Four strings of a fretless bowed lyre are stopped against this piece. Datum: tail end of the instrument y 0, front face of its frame z 0, in mm.

- Seat: a flat bed on the neck at z −2, from y 314 to 501. The neck is 28.5 wide at y 501 and 38 at y 314. A nut stands against the end at y 501.
- The soundboard, top at z 0, ends at y 314 and must stay free to vibrate.
- Undersides of the strings: z 5.4 at y 501, rising to 17.9 to 18.6 at y 249.
- String height: at most 0.6 at the nut, 2.5 to 4 at the far end.
- Open strings are 342 to 353 long and must be playable over an octave and a half.
- The bow needs everything below y 220.
- Finger pressure: up to 20 N anywhere.
- 40 a year.

An octave and a half on the longest string ends 228 mm from the nut, well past the neck, so the board has to hang over the soundboard. I make it 252 mm long, ending at y 249, clear of the bow.

The top rises from z 5 at the nut to z 15 at the end and so follows the strings, about 0.4 mm below them at the nut and 2.9 to 3.6 mm at the end. The underside steps up to z 7 just beyond the soundboard's edge, which leaves 7 mm of air under the overhang.

The overhang is thinnest at its root, 5.4 mm. With 20 N at the tip, 65 mm out, the stress there is 1,300 / 184 = 7 MPa, which is low for maple. Maple also resists wear from the strings.

The underside is routed first, with step and taper, then the sloping top. Last, both long top edges are rounded 1 mm, because the hand runs along them; a rounding of the far end alone would leave them sharp. The crosswise edges of that end lie 24 mm past the last stop and are only broken with sandpaper.

The part in OpenSCAD (millimetres):

```openscad
// Fingerboard.

$fn = 96;

BOX_LENGTH = 314;
NUT_Y = 501;
NUT_WIDTH = 28.5;
BOARD_END_Y = 249;
BOARD_END_WIDTH = 41;
BOARD_STEP_Y = BOX_LENGTH + 0.3;
BOARD_TOP_AT_NUT = 5;
BOARD_TOP_AT_END = 15;
OVERHANG_Z = 7;
BOARD_ROUND = 1;
BED = 2;  // fingerboard and main nut are let in so deep

eps = 0.01;

// Half the width of neck and fingerboard at y.
function neck_half(y) =
    (NUT_WIDTH + (BOARD_END_WIDTH - NUT_WIDTH) * (NUT_Y - y) / (NUT_Y - BOARD_END_Y)) / 2;

// Height of the sloping top at y.
function board_top(y) =
    BOARD_TOP_AT_NUT + (BOARD_TOP_AT_END - BOARD_TOP_AT_NUT) * (NUT_Y - y) / (NUT_Y - BOARD_END_Y);

// Thin slice across the board that ends at y.
module board_slice(y) {
    half = neck_half(y);
    top = board_top(y);
    translate([0, y, 0])
        rotate([90, 0, 0])
            linear_extrude(eps)
                hull() {
                    translate([-half, -BED])
                        square([2 * half, BED]);
                    // its long edges, under the hand
                    for (side = [-1, 1])
                        translate([side * (half - BOARD_ROUND), top - BOARD_ROUND])
                            circle(BOARD_ROUND);
                }
}

module board() {
    difference() {
        hull() {
            board_slice(BOARD_END_Y + eps);
            board_slice(NUT_Y);
        }
        // room under the overhang
        translate([-BOARD_END_WIDTH, BOARD_END_Y - 1, -BED - 1])
            cube([2 * BOARD_END_WIDTH, BOARD_STEP_Y - BOARD_END_Y + 1, OVERHANG_Z + BED + 1]);
    }
}

board();
```
